- Seals the removable rear panel of a control cabinet's narrow bay against the bay's frame, to IP54.
- The hall has dust and oil mist, and reaches 35 °C.
- Datum: the panel's centre. The frame's sealing rim follows a rectangle of 280 x 1732 mm on its middle line. It is 20 mm wide over its rounded edges, 13 mm of it flat.
- The panel's inner face stands 6.5 mm from the rim. Steel sleeves of 8 mm diameter on the panel's screws set this gap. They cross the seal at x = ±140, y = ±275 and ±800 mm.
- The panel is flat inside over 320 x 1757 mm.
- The seal must be squeezed by 25 to 40%, and come off with the panel.
- 300 a year.

The brief asks for a seal that fills a 6.5 mm gap at 25 to 40% squeeze, with eight sleeves passing through it.

- **Thickness:** foam 10 mm thick is squeezed by 3.5 / 10 = 35%. At 8 mm it would be 19%, at 12 mm 46%.
- **Width:** 20 mm covers the rim and leaves 6 mm of foam on either side of each hole.
- **Holes:** they are 8 mm, the same as the sleeves, so the foam closes round them.
- **Process:** straight strips are cut to length, punched and glued to the panel. A ring cut from sheet would waste the 260 x 1712 mm inside it, about 85% of the blank.
- **Corners and joints:** the corners are square: two strips 300 mm long lie at top and bottom, two of 1712 mm between them, and the four butts are glued. One flat strip can't be laid round the corners instead: at radii of 10 mm inside and 30 mm outside, it would have to stretch by 30 / 20 - 1 = 50% from the middle line to the outer edge, and its inner edge would buckle. The model shows the ring with its butts closed.

The model, in build123d:

```python
"""Infeed rear gasket."""

import math
from build123d import *

WIDTH = 1200
BAY_WIDTH = 350
FRAME_H = 1796
FRAME_D = 464  # 500 over doors and rear panel
INSET = 3  # of a frame from the edge of its bay
SHEET = 1.5
LAND = 22
RIM_H = 10
POST_W = 42
RIM_MID = (LAND + POST_W) / 2
PANEL_ROW = 25  # side panel screws, from the frame's edge
PANEL_SCREWS, REAR_EDGE_SCREWS = (-800, -275, 275, 800), (-190, 190)
SIDE_DEPTH = 9
REAR_DEPTH = 18
ROOF_GAP = 2.5
SPACER_D = 8
GASKET_W, WALL_SEAL_W, COOLER_SEAL_W, GASKET_HOLE = 14, 20, 10, SPACER_D
ROOF_SEAL_W, ROOF_SEAL_IN = 8, 8.5  # on the flat between the members' bends and the roof washers
SQUEEZE = 0.25  # of a gasket, at least
DOOR_T = 2
DOOR_FACE = 18
DOOR_GAP = 2
CHANNEL_X = -21
CHANNEL_W = 50
BLOCK_H = 24
LOCK_PLAY = 0.7  # of rods and lock bar together: the gaskets push the doors out by it
LATCH_PLAY = 0.2
COOLER_W = 330
COOLER_H = 1600
COOLER_GAP = 6
SEAL_GRIP = 0.5
CUT = Mode.SUBTRACT
PLANES = {"X": Plane.YZ, "Y": Plane.XZ, "Z": Plane.XY}
X, Y, Z = Vector(1, 0, 0), Vector(0, 1, 0), Vector(0, 0, 1)
AXES = {"X": X, "Y": Y, "Z": Z}
BOTH = (-1, 1)


def rounds(points, d):
    with BuildSketch() as sketch:
        with Locations(*points):
            Circle(d / 2)
    return sketch.sketch


def prism(axis, sketch, start, end, mode=Mode.ADD):
    """Extrudes a sketch along an axis. It lies on the other two: X: y, z; Y: x, z; Z: x, y."""
    return extrude((Pos(AXES[axis] * start) * PLANES[axis].location * sketch).faces(), end - start, AXES[axis], mode=mode)


def holes(axis, points, d, start, end):
    prism(axis, rounds(points, d), start, end, CUT)


def block(x0, x1, y0, y1, z0, z1, mode=Mode.ADD):
    with Locations(((x0 + x1) / 2, (y0 + y1) / 2, (z0 + z1) / 2)):
        Box(abs(x1 - x0), abs(y1 - y0), abs(z1 - z0), mode=mode)


def half(width):
    return width / 2 - INSET


SIDE_SCREWS = [(s * (FRAME_D / 2 - PANEL_ROW), y) for s in BOTH for y in PANEL_SCREWS]


def rear_screws(width):
    edges = [(x, s * (FRAME_H / 2 - RIM_MID)) for s in BOTH for x in REAR_EDGE_SCREWS if width == WIDTH]
    return [(s * (half(width) - RIM_MID), y) for s in BOTH for y in PANEL_SCREWS] + edges


def gasket(w, h, gap, band=GASKET_W, screws=(), returns=0, play=0):
    """Straight sponge strips glued butt to butt round a middle line of w x h, at their free thickness: the gap that they seal squeezes them."""
    t = 2 * math.ceil(gap / (1 - SQUEEZE) / 2) + math.ceil(play)
    with BuildPart() as part:
        with BuildSketch():  # the top and bottom strips run the full width, the others stand between them
            Rectangle(w + band, h + band)
            Rectangle(w - band, h - band, mode=CUT)
        extrude(amount=t)
        if screws:
            holes("Z", screws, GASKET_HOLE, 0, t)
        if returns:  # one side is open, but for its two ends
            block(-w, 0, returns - h / 2, h / 2 - returns, 0, t, CUT)
    return part.part


RIM_HEIGHT, RIM_WIDTH, BAY_RIM_WIDTH = (size - 2 * RIM_MID for size in (FRAME_H, 2 * half(WIDTH), 2 * half(BAY_WIDTH)))
DOOR_SEAL_GAP, REAR_SEAL_GAP = DOOR_FACE - RIM_H - DOOR_T, REAR_DEPTH - RIM_H - SHEET
LEFT_SEAL = (DOOR_GAP + DOOR_T - SEAL_GRIP + GASKET_W / 2, RIM_WIDTH / 2)  # its ends turn in along the overlap channel, onto the centre blocks
RIGHT_SEAL = (-RIM_WIDTH / 2, CHANNEL_X - CHANNEL_W / 2 + DOOR_T / 2)
SEALS = {
    "Side": dict(w=FRAME_D - 2 * PANEL_ROW, h=FRAME_H - 2 * PANEL_ROW, gap=SIDE_DEPTH - SHEET, band=WALL_SEAL_W, screws=SIDE_SCREWS),
    "Baying": dict(w=FRAME_D - 2 * PANEL_ROW, h=FRAME_H - 2 * PANEL_ROW, gap=2 * INSET),
    "Rear": dict(w=RIM_WIDTH, h=RIM_HEIGHT, gap=REAR_SEAL_GAP, band=WALL_SEAL_W, screws=rear_screws(WIDTH)),
    "Infeed rear": dict(w=BAY_RIM_WIDTH, h=RIM_HEIGHT, gap=REAR_SEAL_GAP, band=WALL_SEAL_W, screws=rear_screws(BAY_WIDTH)),
    "Roof": dict(w=2 * (half(WIDTH) - ROOF_SEAL_IN), h=FRAME_D - 2 * ROOF_SEAL_IN, gap=ROOF_GAP, band=ROOF_SEAL_W),
    "Infeed roof": dict(w=2 * (half(BAY_WIDTH) - ROOF_SEAL_IN), h=FRAME_D - 2 * ROOF_SEAL_IN, gap=ROOF_GAP, band=ROOF_SEAL_W),
    "Left door": dict(w=LEFT_SEAL[1] - LEFT_SEAL[0], h=RIM_HEIGHT, gap=DOOR_SEAL_GAP, play=LOCK_PLAY, returns=POST_W - RIM_MID + BLOCK_H),
    "Right door": dict(w=RIGHT_SEAL[1] - RIGHT_SEAL[0], h=RIM_HEIGHT, gap=DOOR_SEAL_GAP, play=LOCK_PLAY),
    "Infeed door": dict(w=BAY_RIM_WIDTH, h=RIM_HEIGHT, gap=DOOR_SEAL_GAP, play=LATCH_PLAY),
    "Cooler": dict(w=COOLER_W - 19, h=COOLER_H - 16, gap=COOLER_GAP, band=COOLER_SEAL_W),
}

result = gasket(**SEALS['Infeed rear'])
```
